If a robot's vertical arm runs away downward, a hydraulic shock absorber on the arm lands on the moving head and stops it. The head's plate is too thin to be a safe landing place, so it needs a striker on its upper edge.

Requirements, measured from the absorber's axis, which is vertical:

- The absorber's steel button is 20 mm in diameter, and a 1 mm bevel leaves it a flat face of 18 mm.
- The plate is 15 mm thick aluminium. Its upper edge runs from 12 mm in front of the axis (toward the arm) to 3 mm behind it, and from 22 mm on one side to 28 mm on the other.
- A guide rail on the arm slides past, 22.5 mm in front of the axis.
- A drive pinion turns beside the plate, 23 mm from the axis on the 22 mm side. Its teeth rise 4 mm above the edge.
- The worst landing is 259 J over a 40 mm stroke at 80 % efficiency, which is 8.1 kN. It is rare, but must leave the striker usable.
- Indoor air with some oil mist.
- One per robot, 400 a year.

The button is 20 mm wide and the plate only 15 mm, so part of the button hangs over the plate's rear side. A 10 mm thick block on the edge spreads the blow. It measures 42 × 38 mm, and the 38 mm lie evenly about the button's axis, which leaves 3.5 mm to the passing rail. The 42 mm do so too, and end 2 mm short of the pinion.

Under the button's flat face the pressure is 8,100 / 254 = 32 MPa. About 2.4 kN of the load falls behind the plate, some 2.5 mm past its edge. Even if only 20 mm of the block's width carries that, bending stays near 18 MPa. 6061-T6 takes both with a wide margin, so steel isn't needed on a moving head.

The axis lies above the plate, so the blow presses the striker down and its screws only locate it. Two M5 screws, 24 mm apart, go into the middle of the plate's edge. The button slightly overlaps their counterbores, so these are 5.5 mm deep and the heads stay 0.5 mm below the surface.

It is milled from bar and anodised.

The part in build123d (millimetres):

```python
"""Striker. Lies on the head plate's upper edge and meets the arm's shock absorber.

z = 0 is the plate's edge and y = 0 its front face, toward the arm; the absorber's axis stands at x = 10, y = 12.
"""

from build123d import *

Z = Vector(0, 0, 1)
CLEAR = {3: 3.4, 4: 4.5, 5: 5.5, 6: 6.6, 8: 9, 10: 11, 16: 18}
COUNTERBORE = {4: 8, 5: 9.5, 6: 11}
BLOCK = {15: (34, 61, 28, 4.3), 20: (44, 77, 30, 4.6)}
Y_TOP_STOP_X = 10
Y_TOP_BUFFER_H = 40
HEAD_T = 15
Y_BLOCK_POCKET = (88, 2)  # length and depth
ARM_GAP = BLOCK[20][2] - Y_BLOCK_POCKET[1]
STRIKER, STRIKER_SCREWS = (42, 38, 10), 24


def row(count, pitch, middle=0):
    return [middle + pitch * (k - (count - 1) / 2) for k in range(count)]


def facing(way, points):
    """Places on a face whose outward normal is way."""
    return [Plane(p, z_dir=way).location for p in points]


def turned(outline):
    """A solid of revolution about z from (radius, z) corners."""
    return Solid.revolve(Face(Wire.make_polygon([(r, 0, z) for r, z in outline])), 360, Axis.Z)


def sink(outline, way, points):
    with Locations(*facing(way, points)):
        add(turned([(0, 0), *outline, (0, outline[-1][1])] if outline[-1][0] else [(0, 0), *outline]), mode=Mode.SUBTRACT)


def counterbore(d, seat, depth, way, points):
    sink([(COUNTERBORE[d] / 2, 0), (COUNTERBORE[d] / 2, -seat), (CLEAR[d] / 2, -seat), (CLEAR[d] / 2, -depth)], way, points)


STRIKER_SPOTS = [(x, HEAD_T / 2) for x in row(2, STRIKER_SCREWS, Y_TOP_STOP_X)]

length, width, t = STRIKER
with BuildPart() as part:
    with BuildSketch(), Locations((Y_TOP_STOP_X, Y_TOP_BUFFER_H - ARM_GAP)):
        RectangleRounded(length, width, 3)
    extrude(amount=t)
    counterbore(5, 5.5, t, Z, [(x, y, t) for x, y in STRIKER_SPOTS])

result = part.part
```
